The hollow arms of a swimming drone add buoyancy only while they stay dry. Each end needs a closure.
- Tube: 16 mm outside, 14 mm bore, carbon fibre.
- A 2.5 mm pin crosses the tube on its diameter, 9 mm from the end, and passes through whatever fills the bore. Its holes let water in.
- At the outer end, a flat bracket wall 3 mm thick stands 1 mm beyond the tube. It has a 10 mm hole that must be centred on the tube before its screws go in.
- At the inner end, four tubes meet at right angles, each 15 mm from the centre. Nothing may project more than 7 mm there.
- One part for both ends.
- Depth 3 m, fresh water, 29 kPa.
- 80 a year.

Water gets in at the pin holes as well as at the tube's end, so the seal has to lie deeper than the pin. I turn the plug from ABS, which doesn't corrode against carbon and bonds well with epoxy.

The spigot is 13.8 mm in diameter, leaving 0.1 mm all round for adhesive, and 16 mm long. A 2.6 mm cross hole clears the pin. Beyond that hole, and before the 0.8 mm lead chamfer, about 5 mm of bond remains. Water pushes with 0.029 x 154 mm² = 4.5 N, which is almost nothing on that area.

A 15.8 mm flange, 1 mm thick, stops the plug on the tube and fills the gap to the bracket. From it a 9.8 mm nose runs 5 mm outward, through the 3 mm wall, and centres the 10 mm hole. Its 2 mm round helps the bracket on. In all it projects 6 mm, so the same plug fits the inner end.

CAD program (FreeCAD, mm):

```python
"""Tube plug. Its bond beyond the dowel keeps the tube dry; its nose centres the motor bracket."""

import FreeCAD as App
import Part
from FreeCAD import Vector

PLUG_NOSE_D, PLUG_NOSE, PLUG_FLANGE_D, PLUG_FLANGE, PLUG_SPIGOT_D, PLUG_SPIGOT = 9.8, 5, 15.8, 1, 13.8, 16
PLUG_R, PLUG_LEAD = 2, 0.8
DOWEL_CLEAR = 2.6
DOWEL_IN = 9  # from the tube's end to the pin's axis

nose = Part.makeCylinder(PLUG_NOSE_D / 2, PLUG_FLANGE + PLUG_NOSE)
top = [e for e in nose.Edges if abs(e.CenterOfMass.z - PLUG_FLANGE - PLUG_NOSE) < 0.01]
nose = nose.makeFillet(PLUG_R, top)

flange = Part.makeCylinder(PLUG_FLANGE_D / 2, PLUG_FLANGE)

spigot = Part.makeCylinder(PLUG_SPIGOT_D / 2, PLUG_SPIGOT, Vector(0, 0, -PLUG_SPIGOT))
bottom = [e for e in spigot.Edges if abs(e.CenterOfMass.z + PLUG_SPIGOT) < 0.01]
spigot = spigot.makeChamfer(PLUG_LEAD, bottom)

plug = nose.multiFuse([flange, spigot]).removeSplitter()

dowel_hole = Part.makeCylinder(
    DOWEL_CLEAR / 2, PLUG_FLANGE_D, Vector(-PLUG_FLANGE_D / 2, 0, -DOWEL_IN), Vector(1, 0, 0)
)

result = plug.cut(dowel_hole)
Part.show(result)
```
